This piece joins the two filters of flip-up 3D glasses and is their hinge; 100,000 a year, handled indoors. In mm from the hinge axis (x sideways, y rearward, z up), it turns in open bearings 1.7 wide with their floor at z -0.75, between x ±3 and ±4.5, while a spring strip 5.8 wide presses down on its middle with 11 N, its flat underside at z 0.55; it must press lightly on its stop when the filters hang, rest again at 100°, and not slide sideways. Each filter seats at y -0.3 and is held by two rivets with 1.1 tails at x ±9.5, z -9.9 and x ±10.2, z -14.8; the stops are faces at y 0.75, out to x ±10.6 and down to z -2.7, and a child may push a filter's edge, 39.5 below the axis, with 1.5 N.

Hinge bar and both arms are one 1.5 mm wire of 304 stainless, formed on a CNC wire former with 3 mm bends, so the filters can't get out of line. The bar's round runs in the bearings.

The ends are flattened to 0.6 x 2.94 mm, which keeps the wire's own area, and pierced with 1.2 mm holes that leave 0.87 mm on each side. The push gives 1.5 x 29.6 = 44 N mm at the upper hole, or 425 MPa. Soft 304 would yield, but flattening hardens the ends; this needs a test.

Three flats are ground over 6 mm of the bar. Two, 0.55 mm from the axis, hold the positions; the first is set 8° past the stop, so the strip keeps pressing the arms home. The third, at 0.65 mm, trims the crest to 0.68 mm, below the bar's round. The strip therefore stays between the flats' ends and centres the bar.

The part in CadQuery (millimetres):

```python
"""Carrier."""

from math import cos, radians, sin, tan
import cadquery as cq

BAR_D = 1.5
BAR_HALF, BAR_BEND_R = 8, 3  # corner of bar and arm
ARM_SPLAY, ARM_LENGTH, ARM_END_ROUND = 8.5, 17, 0.7
FLAT_LENGTH, FLAT_T, FLAT_W, FLAT_BLEND = 12.3, 0.4 * BAR_D, 1.96 * BAR_D, 1.2 * BAR_D
CAM_HEIGHT = 0.55  # the cam is two flats in the bar's middle, so far from its axis
CREST_HEIGHT = 0.65  # a third flat between them keeps the flip spring below the bar's round all through the flip
CAM_LEAD, FLIP = 8, 100  # one flat shuts the lenses with so many degrees to spare, the other holds them raised
RIVET_STATIONS = (10, 15)  # down the arm
RIVET_HOLE = 1.2
LEAF_W = 5.8
LEAF_GAP = 0.1
CAM_FLATS = [(-CAM_LEAD, CAM_HEIGHT), ((FLIP - CAM_LEAD) / 2, CREST_HEIGHT), (FLIP, CAM_HEIGHT)]  # angle and height
NOTCH_W = LEAF_W + 2 * LEAF_GAP


def other_side(p):
    return (-p[0], p[1])


def on_arm(length):
    """The point so far down the arm, as x and z."""
    return (BAR_HALF + length * sin(radians(ARM_SPLAY)), -length * cos(radians(ARM_SPLAY)))


# the flattened arm
wire_end = on_arm(ARM_LENGTH - FLAT_LENGTH - FLAT_BLEND)
arm = cq.Plane(
    origin=(wire_end[0], 0, wire_end[1]),
    xDir=(0, 1, 0),
    normal=(sin(radians(ARM_SPLAY)), 0, -cos(radians(ARM_SPLAY))),
)
blend = cq.Workplane(arm).circle(BAR_D / 2).workplane(offset=FLAT_BLEND).rect(FLAT_T, FLAT_W).loft()
flat = cq.Workplane(arm).workplane(offset=FLAT_BLEND).rect(FLAT_T, FLAT_W).extrude(FLAT_LENGTH - ARM_END_ROUND)
round_centre = on_arm(ARM_LENGTH - ARM_END_ROUND)
end_round = (
    cq.Workplane(cq.Plane(origin=(round_centre[0], 0, round_centre[1]), xDir=arm.yDir, normal=arm.xDir))
    .ellipse(FLAT_W / 2, ARM_END_ROUND)
    .extrude(FLAT_T / 2, both=True)
)
rivet_holes = (
    cq.Workplane("XZ")
    .pushPoints([on_arm(s) for s in RIVET_STATIONS])
    .circle(RIVET_HOLE / 2)
    .extrude(BAR_D, both=True)
)
arms = blend.union(flat).union(end_round).cut(rivet_holes).mirror("YZ", union=True)

# the round wire of the bar and its two bends
setback = BAR_BEND_R * tan(radians(90 - ARM_SPLAY) / 2)  # from the corner to the bend's ends
path = (
    cq.Workplane("XZ")
    .moveTo(*other_side(wire_end))
    .lineTo(*other_side(on_arm(setback)))
    .tangentArcPoint((setback - BAR_HALF, 0), relative=False)
    .lineTo(BAR_HALF - setback, 0)
    .tangentArcPoint(on_arm(setback), relative=False)
    .lineTo(*wire_end)
)
wire_start = cq.Plane(
    origin=(-wire_end[0], 0, wire_end[1]),
    xDir=(0, 1, 0),
    normal=(sin(radians(ARM_SPLAY)), 0, cos(radians(ARM_SPLAY))),
)
bar = cq.Workplane(wire_start).circle(BAR_D / 2).sweep(path)

carrier = arms.union(bar)
for angle, height in CAM_FLATS:
    # the flip spring lies between the flats' ends and stops side play
    notch = (
        cq.Workplane("XY")
        .box(NOTCH_W, BAR_D, BAR_D)
        .translate((0, 0, height + BAR_D / 2))
        .rotate((0, 0, 0), (1, 0, 0), angle)
    )
    carrier = carrier.cut(notch)

result = carrier
```
